A drone's rotor arms plug into sockets on its body. Design the plug-in end for arms whose upper rotor turns anticlockwise: two per aircraft, 120 a year.

Depths run inward from the socket's mouth. The bore is 38 mm, 59 mm deep. A 4 mm key pin stands 3 mm into it from the top at 41 mm. An M3 code screw stands in from the left, looking outboard, at the same depth; arms of the other hand must not enter. From below, a sprung tapered pin, 4.5 mm thick at the bore, acts at 39 mm. It must lock the arm and pull it tight.

A 4 mm flange with a 38.05 mm bore is clamped against the mouth. The arm's spar is a 32 mm carbon tube, bonded and secured by a 5 mm cross pin. An electrical plug, 27.9 mm across and 14 mm long, goes in the inner end. Its 29.5 mm flange, 2 mm thick, stops on the end face and has a 30 mm recess, 2 mm deep, in the bore's floor to enter, and a rib on its top, 4 mm wide and 7 mm long, clocks it. Rain must stay out. The motors load the arm with 80 N, 365 mm outboard of the mouth.

Fit, seal and spar seat must share one axis, so I turn the spigot from 6061-T6 and mill the slots afterwards.

The outside is 37.95 mm, a hand-sliding fit. A 30-degree ramp at the nose lifts the sprung pin. The pin then drops into a 5 mm hole set 0.25 mm outboard of it, so its taper bears on the hole's inner side and draws the arm in. A 40 mm collar traps the flange against the mouth.

Two slots run in from the nose: 4.1 mm at the top for the key and the plug's rib, and 3.5 mm on the left for the code screw. An arm of the other hand has no slot there and stops.

The spar sits 56 mm deep in a 32.3 mm bore, with 0.15 mm of glue all round, and a 5.1 mm hole takes the cross pin. A groove 35.5 mm in diameter squeezes a 1.5 mm O-ring by 17%. The tail behind the collar is 35 mm across. There 80 N x 355 mm / 1,156 mm³ gives 25 MPa.

CAD program (FreeCAD, mm):

```python
"""Arm spigot CCW. x runs outboard from the aircraft's centre, with the socket's mouth at x = 205; z is up."""

import FreeCAD as App
import Part
from FreeCAD import Vector

SEAM = 205                                   # centre to arm seam
SOCKET_FLOOR = 146
SOCKET_OD = 42
SOCKET_BORE = 38
LOCK_X, KEY_X, KEY_D, SEAL_X = 166, 164, 4, 196           # key and code screw clock the arm before the plug's pins meet
FLANGE_T = 4
ARM_ROOT = SEAM + FLANGE_T
POD_R = 47.5
SPAR_START = 180
SPAR_SEAT = 32.3
SPIGOT_BORE, SPIGOT_TAIL, SPIGOT_IN, PLUG_D = 31.4, 27, SOCKET_FLOOR + 0.5, 28
CROSS_PIN_D = 5
ROOT_PIN_X = 228
X, Y, Z = Vector(1, 0, 0), Vector(0, 1, 0), Vector(0, 0, 1)


def hole(place, out, d, depth):
    return Part.makeCylinder(d / 2, depth, place, -out)


LOCK_HOLE = Vector(LOCK_X + 0.25, 0, -SOCKET_BORE / 2)
LOCK_HOLE_D = 5
CROSS_HOLE_D = CROSS_PIN_D + 0.1


def about_x(profile):
    points = [Vector(x, 0, r) for r, x in profile]
    face = Part.Face(Part.makePolygon(points + points[:1]))
    return face.revolve(Vector(0, 0, 0), X, 360)


def slot(width):
    """A slot along x, open at the spigot's inner end and cut from the axis up."""
    x0, r = SPIGOT_IN - 1, width / 2
    a, b = Vector(x0, -r, 0), Vector(SLOT_END, -r, 0)
    c, d = Vector(SLOT_END, r, 0), Vector(x0, r, 0)
    wire = Part.Wire([
        Part.LineSegment(a, b).toShape(),
        Part.Arc(b, Vector(SLOT_END + r, 0, 0), c).toShape(),
        Part.LineSegment(c, d).toShape(),
        Part.LineSegment(d, a).toShape(),
    ])
    return Part.Face(wire).extrude(Z * SOCKET_OD)


SPIGOT_R = SOCKET_BORE / 2 - 0.025
TAIL_R = 17.5
SEAL_R = 17.75
SEAL_W = 2.1
SPIGOT_END, COLLAR_R, COLLAR_END, RAMP_R, RAMP_END = ARM_ROOT + SPIGOT_TAIL, 20, ARM_ROOT + 2, 15, SPIGOT_IN + 7      # a ramp of 30 degrees lifts the lock's pin
SPIGOT_OUTSIDE = [(RAMP_R, SPIGOT_IN), (SPIGOT_R, RAMP_END), (SPIGOT_R, ARM_ROOT), (COLLAR_R, ARM_ROOT), (COLLAR_R, COLLAR_END), (TAIL_R, COLLAR_END + 4), (TAIL_R, SPIGOT_END)]
SPIGOT_INSIDE = [(SPAR_SEAT / 2 + 0.4, SPIGOT_END), (SPAR_SEAT / 2, SPIGOT_END - 1), (SPAR_SEAT / 2, SPAR_START), (SPIGOT_BORE / 2, SPAR_START), (SPIGOT_BORE / 2, RAMP_END + 2),
                 (PLUG_D / 2, RAMP_END), (PLUG_D / 2, SPIGOT_IN)]
SLOT_END, KEY_SLOT_W, CODE_SLOT_W, ROOT_HOLE = KEY_X + 1, KEY_D + 0.1, 3.5, Vector(ROOT_PIN_X, POD_R + 1, 0)
hand = 1

spigot = about_x(SPIGOT_OUTSIDE + SPIGOT_INSIDE)
x0, x1 = SEAL_X - SEAL_W / 2, SEAL_X + SEAL_W / 2
spigot = spigot.cut(about_x([(SEAL_R, x0), (SOCKET_OD / 2, x0), (SOCKET_OD / 2, x1), (SEAL_R, x1)]))
spigot = spigot.cut(slot(KEY_SLOT_W))
spigot = spigot.cut(slot(CODE_SLOT_W).rotated(Vector(0, 0, 0), X, -90 * hand))
spigot = spigot.cut(hole(LOCK_HOLE, -Z, LOCK_HOLE_D, 6))
spigot = spigot.cut(hole(ROOT_HOLE, Y, CROSS_HOLE_D, 2 * POD_R))

result = spigot
Part.show(result)
```
